A spraying drone's electronics sit in a hull of two halves under a removable lid. This is the upper half; 300 are needed a year, for IP65 and crop chemicals.

Measured from the hull's centre at arm height, nose -y, z up, mm:

- Lower half: joint at z = 0, an octagon with sides 140, nose 161, tail 172, corners 161. It has a lip 2 high, 1.6 in from the outside, and screw columns at (±22, ±148) ending at z = 0.
- Arms: four tubes on the diagonals at z = 0, in rubber collars for 45 holes.
- Lid: underside at z = 42.4, with screws at (±49, ±148) and (±125, ±60). A foam ring beneath it is 2.4 high as fitted.
- Equipment deck: top at z = 27. Equipment on it rises to z = 57 within ±112 by ±128.
- Camera, 75 g: an 80 x 18 pad on the nose at z = 20, M3 screws from inside at x = ±32, and between them a lead whose plug needs a 10 mm hole.

Plastic joints use 2.9 mm thread-forming screws.

I mould this ring in glass-filled nylon, with 2.8 mm walls and 3 degrees of draft. Its flat rim is at z = 40, leaving the foam 2.4 mm under the lid.

Eight posts rise those 2.4 mm above the rim. The lid's screws pull it down on them, so the posts set the foam's squeeze, however hard someone tightens.

The rim is open to 127 mm at the sides and 140 mm at the nose, so the equipment stands up through it and can be reached. Local pads carry the four flank posts at the opening's edge.

The screws into the lower half go down four wells, open at the top and tapering to about 6 mm, with a 3.4 mm hole in the floor. A driver reaches them before the lid is fitted.

At the joint a 1.4 mm skirt laps outside the lower half's lip with 0.2 mm of play. That gap alone would let spray in, so the lap is filled with silicone sealant at assembly. The camera's three holes are drilled afterwards, since they lie across the mould's pull.

CAD program (FreeCAD, mm):

```python
"""Upper shell. Drilled for the camera's screws and the plug of its lead."""

from math import cos, radians, sin, sqrt, tan

import FreeCAD as App
import Part
from FreeCAD import Vector

ARM_Z = 527  # arm axes above the floor
ARM_BEARINGS = (-45, 45, 135, 225)  # the four arms, in degrees from +x toward +y
CLEAR = {3: 3.4, 4: 4.5, 5: 5.5}  # clearance holes
PILOT_D, PILOT_DEPTH = 2.4, 9  # for 2.9 mm thread-forming screws
SHELL_PLAN = (140, 161, 172, 161)  # half width, nose, tail, across the corners, at the arms' height
SHELL_TO = 567
SHELL_WALL = 2.8
SHELL_DRAFT = 3
SHELL_FILLET = 9
TOP_OPENING = (127, 140, 142, 148)
COLLAR_HOLE = 45
COLUMNS = [(x, y) for x in (-22, 22) for y in (-148, 148)]
POSTS = [(x, y) for x in (-49, 49) for y in (-148, 148)]
FLANK_POSTS = [(x, y) for x in (-125, 125) for y in (-60, 60)]
CANOPY_POSTS = POSTS + FLANK_POSTS
BOSS_D, COLUMN_D, COLUMN_BORE = 7, 10, 6.2
SEAM_H, SEAM_SKIRT, SEAM_PLAY = 2, 1.4, 0.2  # the upper shell's rim laps over a lip on the lower
CANOPY_PLAN = (142.4, 166.5, 174.4, 163.4)
CANOPY_T = 1.6
CANOPY_LEDGE = 571
CAMERA_Z, CAMERA_SCREW_X, CAMERA_LEAD_D = 547, 32, 10
CAMERA_GAP = 2.8


def outline(points, radius):
    """A closed polygon with rounded corners."""
    corners = []
    for before, point, after in zip(points[-1:] + points[:-1], points, points[1:] + points[:1]):
        u, v = (before - point).normalize(), (after - point).normalize()
        half = u.getAngle(v) / 2
        middle = (u + v).normalize() * (radius / sin(half) - radius)
        reach = radius / tan(half)
        corners.append((point + u * reach, point + middle, point + v * reach))
    edges = []
    for corner, following in zip(corners, corners[1:] + corners[:1]):
        edges.append(Part.Arc(*corner).toShape())
        edges.append(Part.LineSegment(corner[2], following[0]).toShape())
    return Part.Wire(edges)


def octagon(plan, inset=0, z=0, radius=SHELL_FILLET):
    """The body's eight-sided plan, drawn in by inset."""
    side, nose, tail, corner = (size - inset for size in plan)
    reach = corner * sqrt(2)
    half = [(reach - nose, -nose), (side, side - reach), (side, reach - side), (reach - tail, tail)]
    return outline(at_z(half + [(-x, y) for x, y in half[::-1]], z), radius)


def peg(point, d, height, draft=1):
    """A drafted boss or core pin from a point, upward or (negative height) downward."""
    tip = d / 2 - abs(height) * tan(radians(draft))
    if height > 0:
        return Part.makeCone(d / 2, tip, height, point)
    return Part.makeCone(tip, d / 2, -height, point + Vector(0, 0, height))


def at_z(points, z):
    return [Vector(x, y, z) for x, y in points]


def shell_inset(z):
    return abs(z - ARM_Z) * tan(radians(SHELL_DRAFT))


def shell_body(z, inset=0):
    """The drafted octagon from the arms' height to z."""
    sections = [octagon(SHELL_PLAN, inset + shell_inset(h), h - ARM_Z, SHELL_FILLET - inset - shell_inset(h)) for h in (ARM_Z, z)]
    return Part.makeLoft(sections, True, True)


def collar_seats():
    seats = []
    for bearing in ARM_BEARINGS:
        seat = Part.makeCylinder(COLLAR_HOLE / 2, 20, Vector(0, 0, -10))
        seat.rotate(Vector(0, 0, 0), Vector(0, 1, 0), 90)
        seat.translate(Vector(SHELL_PLAN[3], 0, 0))
        seat.rotate(Vector(0, 0, 0), Vector(0, 0, 1), bearing)
        seats.append(seat)
    return seats


def upper_shell_moulding():
    """The ring over the arms that carries the canopy; z = 0 at the arms' height."""
    top = SHELL_TO - ARM_Z
    ceiling, post = top - SHELL_WALL, CANOPY_LEDGE - CANOPY_T - ARM_Z
    shell = shell_body(SHELL_TO)
    shell = shell.cut(shell_body(SHELL_TO - SHELL_WALL, SHELL_WALL))
    shell = shell.cut(Part.Face(octagon(TOP_OPENING, z=ceiling)).extrude(Vector(0, 0, SHELL_WALL)))
    shell = shell.fuse([Part.makeCylinder(BOSS_D / 2 + 2, SHELL_WALL, p) for p in at_z(FLANK_POSTS, ceiling)]).removeSplitter()
    seam = Part.Face(octagon(SHELL_PLAN, SEAM_SKIRT, radius=SHELL_FILLET - SEAM_SKIRT))
    shell = shell.cut(seam.extrude(Vector(0, 0, SEAM_H + SEAM_PLAY)))
    shell = shell.cut(collar_seats())
    # screw wells
    shell = shell.fuse([peg(p, COLUMN_D + 1.2, -ceiling) for p in at_z(COLUMNS, ceiling)]).removeSplitter()
    shell = shell.cut([peg(p, COLUMN_BORE + 1.2, SHELL_WALL - top) for p in at_z(COLUMNS, top)])
    shell = shell.cut([Part.makeCylinder(CLEAR[3] / 2, SHELL_WALL, p) for p in at_z(COLUMNS, 0)])
    # the canopy's posts set the squeeze of its seal
    shell = shell.fuse([peg(p, BOSS_D - 0.6, post - top) for p in at_z(CANOPY_POSTS, top)]).removeSplitter()
    shell = shell.fuse([peg(p, BOSS_D - 0.6, -6) for p in at_z(CANOPY_POSTS, ceiling)]).removeSplitter()
    return shell.cut([peg(p, PILOT_D, -PILOT_DEPTH, 0.5) for p in at_z(CANOPY_POSTS, post)])


NOSE = Vector(0, -CANOPY_PLAN[1] + (CAMERA_Z - ARM_Z) * tan(radians(SHELL_DRAFT)), CAMERA_Z - ARM_Z)
NOSE_NORMAL = Vector(0, -cos(radians(SHELL_DRAFT)), sin(radians(SHELL_DRAFT)))
CAMERA_BACK = CAMERA_GAP + (CANOPY_PLAN[1] - SHELL_PLAN[1]) * cos(radians(SHELL_DRAFT))  # from the camera's body to the shell
CAMERA_SEAT = NOSE + NOSE_NORMAL * (CAMERA_GAP - CAMERA_BACK)
CAMERA_SCREWS = [(CAMERA_SCREW_X, 0), (-CAMERA_SCREW_X, 0)]
CAMERA_HOLES = [(0, CAMERA_LEAD_D)] + [(x, CLEAR[3]) for x, _ in CAMERA_SCREWS]

shell = upper_shell_moulding()
for x, d in CAMERA_HOLES:
    length = 2 * SHELL_WALL + 1
    start = CAMERA_SEAT + Vector(x, 0, 0) - NOSE_NORMAL * (length / 2)
    shell = shell.cut(Part.makeCylinder(d / 2, length, start, NOSE_NORMAL))

result = shell.removeSplitter()
Part.show(result)
```
